A small four-pole servo motor needs the sheet from which its 71 mm stator stack is built: 426,000 a year at 142 a motor. The stack is shrunk into an aluminium bore of 59.885 to 59.915 mm that is warmed to 180 °C, must still grip with everything at 118 °C, and surrounds a rotor 33 mm across. Six coils, each spanning 90°, put one side of 72 wires of 0.56 mm into each of twelve slots, with 0.25 mm insulation round it; the wires are drawn in from the bore, and the finished stack has to hold together before it is wound.

With hundreds of thousands a year, a progressive die is the only sensible route. The sheet is 0.5 mm M400-50A.

The bore is 34 mm, a running gap of 0.5 mm a side. The outside is 60 mm, +0.085/0: the die starts at the lower limit and wears larger. That makes the fit 0.085 to 0.2 mm tight. Warming by 160 K opens the bore by 0.22 mm, and at 118 °C about 0.02 mm of grip is left.

Teeth are 4 mm wide with parallel flanks, so their section stays constant and the slots widen outwards. A slot has about 47 mm² for 72 × 0.246 = 17.7 mm² of copper, 38%, which can still be drawn in. The 2.2 mm mouth lets the wires through and keeps most of the bore iron.

Four half-round notches take the weld seams. Each lies behind a tooth, where the iron is deepest.

CAD program (build123d, mm):

```python
"""Stator lamination."""

import math
from build123d import *

STATOR_D = 60
STATOR_BORE = 34
SHEET = 0.5
SLOTS, TOOTH_W, SLOT_MOUTH, SLOT_TOP, SLOT_FLOOR, SLOT_R = 12, 4, 2.2, 18.2, 24.8, 1.5
WELD_NOTCH_R = 1.2
SLOT_ANGLES = [360 / SLOTS * (k + 0.5) for k in range(SLOTS)]


def slot_half_width(x, inset=0):
    """Slots lie between teeth with parallel flanks."""
    half_pitch = math.pi / SLOTS
    return x * math.tan(half_pitch) - (TOOTH_W / 2 + inset) / math.cos(half_pitch)


def slot_outline(top, inset=0, top_r=0):
    floor = SLOT_FLOOR - inset
    with BuildSketch() as slot:
        Polygon((top, -slot_half_width(top, inset)), (floor, -slot_half_width(floor, inset)), (floor, slot_half_width(floor, inset)), (top, slot_half_width(top, inset)), align=None)
        fillet(slot.vertices().group_by(Axis.X)[-1], SLOT_R - inset)
        if top_r:
            fillet(slot.vertices().group_by(Axis.X)[0], top_r)
    return slot.sketch


with BuildPart() as lamination:
    with BuildSketch():
        Circle(STATOR_D / 2)
        Circle(STATOR_BORE / 2, mode=Mode.SUBTRACT)
        with PolarLocations(0, SLOTS, SLOT_ANGLES[0]):
            add(slot_outline(SLOT_TOP), mode=Mode.SUBTRACT)
        with PolarLocations(STATOR_BORE / 2, SLOTS, SLOT_ANGLES[0]):
            Rectangle(4, SLOT_MOUTH, mode=Mode.SUBTRACT)
        with PolarLocations(STATOR_D / 2, 4):
            Circle(WELD_NOTCH_R, mode=Mode.SUBTRACT)
    extrude(amount=SHEET)

result = lamination.part
```
